In the hip drive of a walking exoskeleton, a gear motor turns the thigh about a large fixed gear. This part sits on the motor's shaft and meshes with that gear.

- Large gear: 78 teeth, module 1.25, 20° pressure angle, hardened; centre distance 60 mm.
- Axial positions are from the inner plate's face. The large gear's teeth lie from 3.5 to 11.5 mm. A bearing ends at 1 mm and the motor's spigot begins at 23 mm. From 19 mm on, the room is a 22 mm bore.
- Shaft: 10 mm, with a 3 mm wide key from 3 to 21 mm that stands 1.2 mm proud.
- Torque: 5 N m rated, 7 N m peak, reversing at every step.
- The part mustn't creep along the shaft.
- Grease, under a cover. Ten a year.

A 60 mm centre distance with 78 teeth leaves 18 for this gear: 22.5 mm pitch diameter. Peak tooth force is 7 / 0.01125 = 622 N and reverses constantly, so I take 42CrMo4 bar, turned, hobbed and induction-hardened on the teeth.

The teeth are 10 mm wide, 1 mm more than the mating gear at each end, so small axial errors cost no contact.

A 16 mm hub brings the length to 19 mm. It is smaller than the 19.4 mm root circle, so the hob runs out freely, and it enters the 22 mm bore. The hub gives the key its full length: 7 N m at 5 mm radius is 1.4 kN, about 78 MPa on a flank 15 × 1.2 mm.

The keyway lies under a tooth, where the rim is thickest. An M3 set screw in the hub, opposite the key, holds the part along the shaft. The bore is ground after hardening.

The model, in CadQuery:

```python
"""Hip pinion. Z runs along the shaft toward the motor; z = 0 is the toothed end, 2.5 mm from the inner plate's face."""

import math
import cadquery as cq

EDGE = 0.3
PINION_BEARING = (10, 19, 5, 12.9, 21, 1)  # F6800: carries the far end of the motor's shaft
HIP_MODULE, PLAY = 1.25, 0.06  # both gears have hardened teeth and run in grease
HIP_PINION_TEETH = 18
PINION_KEY = (3, 18, 1.8, 1.4)
PINION_FACE = 10
PINION_HUB = 16
PINION_L = 19
PINION_SET = 13
HIP_MOTOR = dict(d=52, length=56, pilot=22, shaft=PINION_BEARING[0], reach=29, pcd=36, screw=4)


def polar(r, angle):
    return r * math.cos(math.radians(angle)), r * math.sin(math.radians(angle))


def gear(module, teeth, play, pressure=20):
    """An involute spur gear with a tooth on +X."""
    pitch = module * teeth / 2
    base, root, tip = pitch * math.cos(math.radians(pressure)), pitch - 1.25 * module, pitch + module
    involute = lambda r: math.degrees(math.sqrt((r / base) ** 2 - 1) - math.acos(base / r))
    half = lambda r: 90 / teeth - math.degrees(play / 2 / pitch) + involute(pitch) - involute(max(r, base))
    flank = lambda r, angle, side: polar(r, angle + side * half(r))
    low, step = max(base, root), 360 / teeth
    middle = (low + tip) / 2
    outline = cq.Workplane("XY").moveTo(*flank(root, 0, -1))
    for k in range(teeth):
        angle = k * step
        if low > root:
            outline = outline.lineTo(*flank(low, angle, -1))
        outline = (
            outline.threePointArc(flank(middle, angle, -1), flank(tip, angle, -1))
            .threePointArc(polar(tip, angle), flank(tip, angle, 1))
            .threePointArc(flank(middle, angle, 1), flank(low, angle, 1))
        )
        if low > root:
            outline = outline.lineTo(*flank(root, angle, 1))
        outline = outline.threePointArc(polar(root, angle + step / 2), flank(root, angle + step, -1))
    return outline.close()


bore = HIP_MOTOR["shaft"]
hub = cq.Workplane("XY").circle(PINION_HUB / 2).extrude(PINION_L)
shaft = cq.Workplane("XY").circle(bore / 2).extrude(PINION_L)
keyway = cq.Workplane("XY").box(bore / 2 + PINION_KEY[3], PINION_KEY[0], PINION_L, centered=(False, True, False))
set_screw_hole = cq.Workplane("YZ", origin=(0, 0, PINION_SET)).circle(1.5).extrude(-PINION_HUB)

pinion = gear(HIP_MODULE, HIP_PINION_TEETH, PLAY).extrude(PINION_FACE).union(hub).cut(shaft)

# The round edges of the two ends are centred on the axis
pinion = (
    pinion.faces("<Z or >Z")
    .edges(cq.selectors.BoxSelector((-1, -1, -1), (1, 1, PINION_L + 1)))
    .chamfer(EDGE)
)

result = pinion.cut(keyway).cut(set_screw_hole)
```
